The bottom end of a vertical coolant pump needs a housing that lets coolant in, carries the screens and takes the pull of three straps that clamp the pump together.

Datum: pump axis, and the plane z = 0 on which the straps pass under the part.
- Above, it centres on a pilot of 108.76 mm, 1.6 mm high, and seats at z = 47 on a shoulder of 110 mm outside.
- Straps at 90, 210 and 330°: 22 x 2.5 mm, 1.4 kN each. They run down at radius 55, turn a 7.5 mm radius, and hook upward 8 mm with the hook's outer face at radius 45 and a 2 mm inside bend.
- Side screens, 64 x 32 mm, inside the wall at 30, 150 and 270°, centred at z = 24.
- A removable 60 mm strainer disc below, hooked at 57 and 123°, with an M4 screw at (0, -23.5) that goes up into a square weld nut on top of the floor.
- The shaft end comes down to z = 11.
- Emulsion, 60 °C. 20,000 a year.

A round, open cup with a wet life and a strap load suits a deep drawing in 304. I use 2 mm sheet, since the hooks pull on the floor.

The floor's outer corner has the straps' own 7.5 mm radius, so they lie against it. Inside the strap ring the floor steps up 3 mm, which takes the strainer disc, and its top stays 6 mm below the shaft. The inlet is 55 mm across, so a 60 mm disc covers its edge, and a tab reaches in for the screw.

Each hook slot is 2.9 mm wide for a 2.5 mm strap. The hook's 2 mm bend reaches up through the whole 2 mm floor, so the slot's lower outer edge has a 2 mm radius too, for the bend to lie on. A 1.2 mm bevel is not enough: its two edges would cut 0.15 mm into the bend, and the 0.8 mm of straight wall above would never meet the hook's flat face. Three oval windows, 43 x 24 mm, lie between the straps, with a margin all round for fixing the screens.

Drawing can't hold the rim true, so it is turned: a 108.8 mm bore, 1.6 mm deep, gives 0.04 mm of play on the pilot.

The model, in FreeCAD:

```python
"""Suction cup."""

import math
import FreeCAD as App
import Part
from FreeCAD import Vector

STACK_D = 110
CHAMBER_T = 1.2
PILOT_H = 1.6
RIM_LEAD = 20
SEAM = 0.2
STACK_R = STACK_D / 2
RIM_R = STACK_R - CHAMBER_T / 2
CUP_H, CUP_T, CUP_CORNER, RECESS_R, RECESS_H, INLET_D = 47, 2, 7.5, 37.5, 3, 55
TAB_Y, TAB_R = -23.5, 5.5
OVAL_L, OVAL_W, OVAL_Z, OVAL_ANGLES = 43, 24, 24, (30, 150, 270)
STRAP_W = 22
STRAP_T = 2.5
STRAP_ANGLES = (90, 210, 330)
HOOK_R = 45
HOOK_PLAY = 0.4
HOOK_BEND = 2
ORIGIN, Z = Vector(0, 0, 0), Vector(0, 0, 1)


def tan(degrees):
    return math.tan(math.radians(degrees))


def line(a, b):
    return Part.LineSegment(a, b).toShape()


def arc(a, b, c):
    return Part.Arc(a, b, c).toShape()


def turned(*profile):
    """A solid of revolution through (r, z) corners."""
    points = [Vector(r, 0, z) for r, z in profile]
    return Part.Face(Part.makePolygon(points + points[:1])).revolve(ORIGIN, Z, 360)


def rounded_path(points):
    """Lines joined by arcs, each arc given by its start, middle and end."""
    edges = [line(points[0], points[1])]
    for i in range(1, len(points) - 1, 3):
        edges += [arc(*points[i:i + 3]), line(points[i + 2], points[i + 3])]
    return edges


def sheet_section(skin, radii, thickness):
    """The section of a formed sheet, which lies to the left of its skin line."""
    skin = [Vector(r, 0, z) for r, z in skin]
    normals = [Vector(a.z - b.z, 0, b.x - a.x).normalize() for a, b in zip(skin, skin[1:])]
    sides = []
    for depth in (0, thickness):
        points = [skin[0] + normals[0] * depth]
        for corner, n1, n2, radius in zip(skin[1:], normals, normals[1:], radii):
            if n1.cross(n2).y > 0:  # a right turn has its centre on the other side
                radius = -radius
            middle = (n1 + n2).normalize()
            centre = corner + middle * (radius / middle.dot(n1))
            points += [centre + n * (depth - radius) for n in (n1, middle, n2)]
        points.append(skin[-1] + normals[-1] * depth)
        sides.append(points)
    outer, inner = sides[0], sides[1][::-1]
    return Part.Face(Part.Wire(
        rounded_path(outer) + [line(outer[-1], inner[0])]
        + rounded_path(inner) + [line(inner[-1], outer[0])]))


def drawn(skin, radii, thickness):
    """A round pressing."""
    return sheet_section(skin, radii, thickness).revolve(ORIGIN, Z, 360)


CUP_FORM = ([(10, RECESS_H), (RECESS_R, RECESS_H), (RECESS_R + RECESS_H, 0), (STACK_R, 0), (STACK_R, CUP_H)], [CUP_T, 2 * CUP_T, CUP_CORNER], CUP_T)


def rim_recess(top):
    """What is turned from a rim: a bore for the pilot, a taper from there to the inside of the wall, and a chamfer on the outer edge."""
    foot = top - PILOT_H
    return [turned((RIM_R, top), (RIM_R, foot), (RIM_R - CUP_T, foot - CUP_T / tan(RIM_LEAD)), (RIM_R - CUP_T, top)),
            turned((STACK_R - SEAM, top), (STACK_R + SEAM, top), (STACK_R + SEAM, top - 2 * SEAM))]


def inlet_outline():
    """The opening in the cup's floor, with the tab for the strainer screw."""
    inlet_r, tab_r, fillet_r = INLET_D / 2, 2 * TAB_R, 6
    tab = Vector(0, TAB_Y - TAB_R, 0)
    # the fillet's centre, from its distances to the centres of the two circles
    to_inlet, to_tab = inlet_r - fillet_r, tab_r + fillet_r
    y = (to_inlet ** 2 - to_tab ** 2 + tab.y ** 2) / (2 * tab.y)
    centre = Vector(math.sqrt(to_inlet ** 2 - y ** 2), y, 0)
    outward = centre * (1 / to_inlet)
    inward = (tab - centre) * (1 / to_tab)
    a = centre + outward * fillet_r
    b = centre + (outward + inward).normalize() * fillet_r
    c = centre + inward * fillet_r
    a2, b2, c2 = [Vector(-p.x, p.y, 0) for p in (a, b, c)]
    return Part.Face(Part.Wire([
        arc(a2, Vector(0, inlet_r, 0), a),
        arc(a, b, c),
        arc(c, Vector(0, tab.y + tab_r, 0), c2),
        arc(c2, b2, a2)]))


def hook_slot():
    """What is cut for a hook; it leaves the floor's lower edge round, for the hook's bend to lie on."""
    outer, inner = HOOK_R, HOOK_R - STRAP_T - HOOK_PLAY
    y = STRAP_W / 2 + HOOK_PLAY
    middle = HOOK_BEND * (1 - math.sqrt(0.5))
    foot, wall = Vector(outer + HOOK_BEND, 0, 0), Vector(outer, 0, HOOK_BEND)
    corners = [wall, Vector(outer, 0, CUP_CORNER), Vector(inner, 0, CUP_CORNER), Vector(inner, 0, 0), foot]
    section = Part.Face(Part.Wire(
        [arc(foot, Vector(outer + middle, 0, middle), wall)]
        + [line(a, b) for a, b in zip(corners, corners[1:])]))
    half_ring = section.rotated(ORIGIN, Z, -90).revolve(ORIGIN, Z, 180)
    return half_ring.common(Part.makeBox(STACK_R, 2 * y, CUP_H, Vector(0, -y, -CUP_T)))


def oval():
    y, r = (OVAL_L - OVAL_W) / 2, OVAL_W / 2
    low, high = OVAL_Z - r, OVAL_Z + r
    outline = Part.Wire([
        line(Vector(0, -y, low), Vector(0, y, low)),
        arc(Vector(0, y, low), Vector(0, y + r, OVAL_Z), Vector(0, y, high)),
        line(Vector(0, y, high), Vector(0, -y, high)),
        arc(Vector(0, -y, high), Vector(0, -y - r, OVAL_Z), Vector(0, -y, low))])
    return Part.Face(outline).extrude(Vector(STACK_D, 0, 0))


cup = drawn(*CUP_FORM)
for recess in rim_recess(CUP_H):
    cup = cup.cut(recess)

cup = cup.cut(inlet_outline().extrude(Z * CUP_CORNER))
cup = cup.cut(Part.makeCylinder(2.25, CUP_CORNER, Vector(0, TAB_Y, 0)))
slot = hook_slot()
for angle in STRAP_ANGLES:
    cup = cup.cut(slot.rotated(ORIGIN, Z, angle))

opening = oval()
for angle in OVAL_ANGLES:
    cup = cup.cut(opening.rotated(ORIGIN, Z, angle))

result = cup.removeSplitter()
Part.show(result)
```
